Pressing fruit on a mains citrus juicer pushes this last gear down, which starts the motor. Heights are from the table, in mm.
- A PA6 pinion drives it at 43:14: 14 teeth, module 1, 20 degrees, profile shift +0.3, 28.5 from the axis, teeth from 43.5 to 51.5.
- A hollow spindle, 16 across at its foot, stands on it at 52.4 and must turn with it. A fixed sleeve round the spindle, 21 across, ends at 55.4.
- Below is a fixed tower with a 10.2 bore and its top at 44.3. A spring lifts a steel washer (bore 10.5, 2 thick) against the gear with 13.5 N, and 20 N when pressed. At rest the washer's top is at 49.8; it lands on the tower after 3.5.
- A live switch's lever waits on the axis at 25.8. Liquid must not reach it. A fixed gutter below the gear, 53 across, drains what drips from the gear's rim, except along about a fifth of the rim, where the gutter gives way to another gear of the train.
- Loads: 150 N down; 1.6 N m at stall, either way.
- 200,000 a year.

Acetal slides well on the PA6 pinion and insulates the switch, so wheel, shaft and pivot are one acetal moulding. The gear slides along the pinion's teeth. While they turn, friction hardly acts along the axis, and the 20 N spring lifts the gear. At stall, with 1.6/0.0215 = 74 N on teeth and pivot, friction could hold it: to be tested.

The teeth are 7.4 mm wide. They overlap the pinion by 3.8 mm at rest and 7.3 mm when pressed home, where the heavy work is done.

A pivot of 10 mm runs in the tower over 5 mm at rest and 8.5 mm when pressed. Its 8 mm tail reaches down to the lever. The tip touches with a rim only 4 mm across, so it hardly rubs, and the pocket inside that rim takes the mould's gate. Above the web a hexagon, 11 mm across flats, drives the spindle. The 2 mm web is closed and hollowed on top, so it catches drips above the switch. It holds about 2 ml; more than that spills over the rim into the gutter or, where the gutter gives way, onto the other gear, outside the gutter's kerb.

The part in CadQuery (millimetres):

```python
"""Output gear."""

from math import acos, cos, degrees, pi, radians, sin, tan
import cadquery as cq

WALL = 2
DRAFT = 0.6
STROKE, SHAFT_AF, SHAFT_TOP, TIP_Z = 3.5, 11, 92, 25.8
TAIL_D, POCKET_D, POCKET_DEEP = 8, 3, 0.8  # the pivot's tail, and the pocket for the gate in its tip
OUTPUT_N = 43
COARSE, SHIFT, BACKLASH = 1, 0.3, 0.2  # the module; shift and backlash in modules
DEDENDUM = 1.25  # in modules
FLANK_DEEP = 0.75  # in modules; there a wheel's flank runs smoothly into its round root
WHEEL_HOLLOW = 8.5  # modules from pitch diameter to the rim's inside
OUTPUT_Z = (47.7, 55.1)
PIVOT_D = 10
HUB_D = 13.5
WASHER_T = 2
LEAD_IN = 0.7
BUSH_L = 5


def slope(angle):
    return tan(radians(angle))


def polar(r, angle):
    return r * cos(radians(angle)), r * sin(radians(angle))


WEB_Z = sum(OUTPUT_Z) / 2 - WALL / 2
WEB_TOP, HUB_Z = WEB_Z + WALL, WEB_Z - 0.6
WASHER_Z = HUB_Z - WASHER_T
TOWER_TOP = WASHER_Z - STROKE


def post(d, root, tip):
    """A drafted round post or core pin, d across at its root."""
    length = abs(tip - root)
    return cq.Workplane(
        obj=cq.Solid.makeCone(
            d / 2,
            d / 2 - length * slope(DRAFT),
            length,
            pnt=cq.Vector(0, 0, root),
            dir=cq.Vector(0, 0, 1 if tip > root else -1),
        )
    )


def teeth(count, module, z0, z1):
    """20 degree involute teeth with round roots. The wheel has a gap on +x."""
    shift = -SHIFT
    r, step = module * count / 2, 360 / count
    base, tip, root = r * cos(radians(20)), r + module * (1 + shift), r - module * (DEDENDUM - shift)
    low = max(base, r - module * (FLANK_DEEP - shift))

    def involute(radius):
        return tan(acos(base / radius)) - acos(base / radius)

    def half(radius):
        return degrees((pi / 2 + 2 * shift * slope(20) - BACKLASH / 2) / count + involute(r) - involute(radius))

    middle = (low + tip) / 2
    profile = cq.Workplane("XY", origin=(0, 0, z0)).moveTo(*polar(low, step / 2 - half(low)))
    for k in range(count):
        a = step * (k + 0.5)
        profile = (
            profile
            .threePointArc(polar(middle, a - half(middle)), polar(tip, a - half(tip)))
            .lineTo(*polar(tip, a + half(tip)))
            .threePointArc(polar(middle, a + half(middle)), polar(low, a + half(low)))
            .threePointArc(polar(root, a + step / 2), polar(low, a + step - half(low)))
        )
    return profile.close().extrude(z1 - z0)


hollow, low = COARSE * (OUTPUT_N - WHEEL_HOLLOW), TOWER_TOP - BUSH_L - LEAD_IN

gear = (
    teeth(OUTPUT_N, COARSE, *OUTPUT_Z)
    .cut(post(hollow, OUTPUT_Z[0], WEB_Z))
    .cut(post(hollow, OUTPUT_Z[1], WEB_TOP))
)
gear = (
    gear.edges("%CIRCLE")
    .edges(cq.selectors.BoxSelector((-hollow, -hollow, WEB_Z - 0.1), (hollow, hollow, WEB_TOP + 0.1)))
    .fillet(WALL / 2)
)

shaft = (
    cq.Workplane("XY", origin=(0, 0, WEB_TOP))
    .polygon(6, SHAFT_AF / cos(radians(30)))
    .extrude(SHAFT_TOP - WEB_TOP, taper=DRAFT)
)
hub = cq.Workplane("XY", origin=(0, 0, HUB_Z)).circle(HUB_D / 2).extrude(WEB_Z - HUB_Z)
gear = gear.union(shaft).union(hub).union(post(PIVOT_D, HUB_Z, low))
gear = gear.faces(">Z").edges().chamfer(0.6)
gear = gear.faces("<Z").edges().chamfer(LEAD_IN)

gear = gear.union(post(TAIL_D, HUB_Z, TIP_Z))  # it presses the switch's lever with the rim round the gate's pocket
gear = gear.faces("<Z").edges().chamfer(1.7)

result = (
    gear
    .cut(post(SHAFT_AF - 3.8, SHAFT_TOP, WEB_TOP - 1))
    .cut(post(TAIL_D - 3.6, WEB_TOP, TIP_Z + 3))
    .cut(post(POCKET_D, TIP_Z, TIP_Z + POCKET_DEEP))
)
```
